Closed end of a spring balancer for a robot arm. The balancer is a tube full of compression springs that hangs from an eye, and this part links the two.

Distances run along the balancer from the eye's pivot:
- the eye's flat steel end, 52 x 40, at 50;
- the end of the outer tube at 72: 219 outside, 8 wall, bored true to 207;
- the end of an inner guide tube at 84: 40 outside, 30 bore. The spring rod slides on it, so it must stand in line with the outer tube.

All three are weldable steel. The springs pull up to 17 kN between eye and outer tube, at every cycle. The arm's side is 126 from the balancer's axis. Flour must stay out of this end. Two per robot: 120 a year.

Everything round it is welded on, and two tubes must share one axis. So the part is turned from a slice of S355 bar, with all its steps on that axis.

From the eye outward it has an 80 pad, 12 high, for the eye's weld, and then a 232 flange on which the outer tube stands. That leaves 10 to the arm. A 206.7 spigot, 12 long, centres the tube in its bored end with 0.3 of play. A 29.8 spigot, 14 long, does the same inside the guide tube. The two tubes find their own place for tacking. But the guide tube is 556 long, and a weld that draws 0.1 more on one side of its 40 diameter moves the far end 1.4. Holding that end would not cure this: 440 N bends the tube by 1.4 at only 57 MPa, so it springs back when it is let go. So the guide tube is welded first, in short runs on opposite sides. Once it is cold, its far end is measured and pressed back on to the axis, before the outer tube goes on.

The disc is solid, which shuts out flour. It is 22 thick between pad and inner face. As a round plate loaded on the pad and held at the tube, 17 kN bends it to about 37 MPa, low enough for a welded part that is loaded at every cycle.

The flange's width comes from the outer tube's weld, which carries the same 17 kN and is a fillet with legs of 5. At 232 the flange stands out 6.5 round the tube, and 5.4 round a tube that is 1% large. A flange of 224 would stand out only 2.5 and 1.4, too little for that weld.

The model, in CadQuery:

```python
"""Can head."""

import cadquery as cq

CAN_RIM = 232  # leaves 6.5 round the outer tube for a fillet weld with legs of 5, and 5.4 if the tube is 1% large
CAN_START = 72
CAN_SEAT = 207  # both ends are bored true, which cleans up a tube that is 1% large with 10% less wall
GUIDE_BORE = 30
GUIDE_START = 84
BALANCER_NECK = 50
PAD_D = 80
PAD_T = 12

# rim
result = (
    cq.Workplane("XY")
    .workplane(offset=BALANCER_NECK + PAD_T)
    .circle(CAN_RIM / 2)
    .extrude(CAN_START - BALANCER_NECK - PAD_T)
    .faces("<Z").edges().chamfer(3)
)

# balancer pad
result = (
    result.faces("<Z").workplane()
    .circle(PAD_D / 2)
    .extrude(PAD_T)
    .faces("<Z").edges().chamfer(1)
)

# can seat
result = (
    result.faces(">Z").workplane()
    .circle(CAN_SEAT / 2 - 0.15)
    .extrude(GUIDE_START - CAN_START)
    .faces(">Z").edges().chamfer(1)
)

# guide spigot
result = (
    result.faces(">Z").workplane()
    .circle(GUIDE_BORE / 2 - 0.1)
    .extrude(14)
    .faces(">Z").edges().chamfer(1)
)
```
